Output shaft of a conveyor gear unit; it slides over the conveyor's own drive shaft. Positions run along the axis from mid-length.

- Driven shaft: 30 mm, 8 mm key needing a keyway to 33.3 mm. It suits a hollow shaft 120 mm long.
- A 30 × 1.2 mm bore circlip, inner face at 45 mm, must fit at either end.
- A gear wheel, bore 46 mm, is pressed on from −21 to 7 mm, with a key 8 × 7 × 25 mm sunk 4 mm into the shaft. A loose spacer fills 7 to 26.5 mm.
- Ball bearings 45 × 75 × 16 mm start at ±26.5 mm.
- Two lip seals for 45 mm run at each end, between 45.7 and 57.7 mm.
- The shaft is pressed through the wheel from the negative side, inside the housing.
- Peak torque 200 Nm, radial pull 5,600 N at the end, 39 rpm.
- Either end may be exposed to caustic washing. 5,000 a year.

Wet ends and rubbing seals call for a stainless steel that hardens, so I turn the shaft from 420 hollow bar, then induction-harden and grind its outside. Strength is no problem: even bored out to the keyway's floor, 44.9 by 36.6 mm, it sees only 20 MPa at 200 Nm and 29 MPa from the pull.

The wall at the keys matters more. The wheel's keyway lies opposite the one in the bore and leaves 3.8 mm under it. On the same side only 0.7 mm would remain.

A single 52 mm collar stops the wheel on one side and a bearing on the other. Beyond it the steps only get smaller, so the shaft passes through the wheel. The seal tracks are ground to 44.9 mm, and the bearings slide over them without scoring. The press fit squeezes the bore slightly, so it is relieved to 30.4 mm from −32 to 20 mm. Each end has a circlip groove.

The model, in build123d:

```python
"""Hollow shaft. Its axis is z, counted from mid-length; names that end in _Y are places along it. The wheel's key lies opposite the keyway of the bore."""

from build123d import *

PRESS = 0.04
BEARING_FIT = 0.01
LEAD_IN = 0.5
OUTPUT_BEARING = (45, 75, 16)  # 6009: bore, outside, width
BORE_CLIPS = {30: (1.2, 31.4, 1.3, 4.8, 3, 2), 35: (1.5, 37, 1.6, 5.4, 3.4, 2.5), 40: (1.75, 42.5, 1.85, 5.8, 3.9, 2.5),
              75: (2.5, 78, 2.65, 7.8, 6.6, 3)}  # DIN 472: thickness, groove, its width, lug, back, plier hole
OUTPUT_KEY = (8, 7, 25, 4, 3.3)
HOLLOW_Y, HOLLOW_BORE, HOLLOW_KEYWAY, HOLLOW_CLIP_Y = 60, 30, (8, 33.3), 45
HOLLOW_RELIEF_D, HOLLOW_RELIEF_Y = 30.4, (-32, 20)  # under the wheel, whose press fit closes the bore by 0.02
SEAL_TRACK_D, SEAL_TRACK_Y = 44.9, 43.5  # 45 h11, so that the bearings pass over the tracks without touching
OUTPUT_SEAT, OUTPUT_COLLAR, OUTPUT_BEARING_Y = 46, 52, 26.5
OUTPUT_HUB_Y = (-21, 7)
UP = (Align.CENTER, Align.CENTER, Align.MIN)
SIDES = (-1, 1)


def outline(points, plane=Plane.XY):
    """A polygon; a third number rounds that corner."""
    with BuildSketch() as sketch:
        Polygon(*[p[:2] for p in points], align=None)
        for x, y, radius in (p for p in points if len(p) == 3):
            fillet(sketch.vertices().sort_by_distance((x, y, 0))[0], radius)
    return plane * sketch.sketch


def turned(points):
    """The body of revolution about z of a half section given as radius and height."""
    with BuildPart() as body:
        revolve(outline(points, Plane.XZ), Axis.Z)
    return body.part


def key_place(key, shaft_d, at):
    """The floor of a shaft's keyway, on its +x side."""
    return Plane((shaft_d / 2 - key[3], 0, at), (0, 0, 1), (1, 0, 0))


def key_seat(key, shaft_d, at):
    with BuildPart() as seat:
        with BuildSketch(key_place(key, shaft_d, at)):
            SlotOverall(key[2], key[0])
        extrude(amount=key[1])
    return seat.part


def keyed_bore(d, wide, reach, span):
    """A chamfered bore with its broached keyway on +x."""
    start, end = span
    with BuildPart() as bore:
        add(turned([(0, start), (d / 2 + LEAD_IN, start), (d / 2, start + LEAD_IN), (d / 2, end - LEAD_IN), (d / 2 + LEAD_IN, end), (0, end)]))
        with Locations((reach / 2, 0, start)):
            Box(reach, wide, end - start, align=UP)
    return bore.part


def hollow_shaft_outline():
    journal, seat, collar = (OUTPUT_BEARING[0] + BEARING_FIT) / 2, (OUTPUT_SEAT + PRESS) / 2, OUTPUT_COLLAR / 2
    (start, end), track = OUTPUT_HUB_Y, SEAL_TRACK_D / 2
    nose = [(journal, SEAL_TRACK_Y - 1), (track, SEAL_TRACK_Y), (track, HOLLOW_Y - 1.5), (track - 0.7, HOLLOW_Y)]
    return [*[(r, -y) for r, y in nose[::-1]], (journal, -OUTPUT_BEARING_Y), (collar, -OUTPUT_BEARING_Y), (collar, start), (seat, start),
            (seat, end - 1), (journal, end - 0.2), *nose]


def hollow_relief():
    """The relief in the middle of the bore, with a ramp to each land."""
    (start, end), land, wide = HOLLOW_RELIEF_Y, HOLLOW_BORE / 2, HOLLOW_RELIEF_D / 2
    return [(land, start), (wide, start + 1), (wide, end - 1), (land, end)]


OUTPUT_KEY_Y = sum(OUTPUT_HUB_Y) / 2 - LEAD_IN

_, groove, wide, *_ = BORE_CLIPS[HOLLOW_BORE]
with BuildPart() as shaft:
    add(turned([(0, -HOLLOW_Y), *hollow_shaft_outline(), (0, HOLLOW_Y)]))
    with Locations(Rot(0, 0, 180)):
        add(keyed_bore(HOLLOW_BORE, HOLLOW_KEYWAY[0], HOLLOW_KEYWAY[1] - HOLLOW_BORE / 2, (-HOLLOW_Y, HOLLOW_Y)), mode=Mode.SUBTRACT)
    add(turned([(0, HOLLOW_RELIEF_Y[0]), *hollow_relief(), (0, HOLLOW_RELIEF_Y[1])]), mode=Mode.SUBTRACT)
    with Locations(*[(0, 0, side * (HOLLOW_CLIP_Y + wide / 2)) for side in SIDES]):
        Cylinder(groove / 2, wide, mode=Mode.SUBTRACT)
    add(key_seat(OUTPUT_KEY, OUTPUT_SEAT, OUTPUT_KEY_Y), mode=Mode.SUBTRACT)

result = shaft.part
```
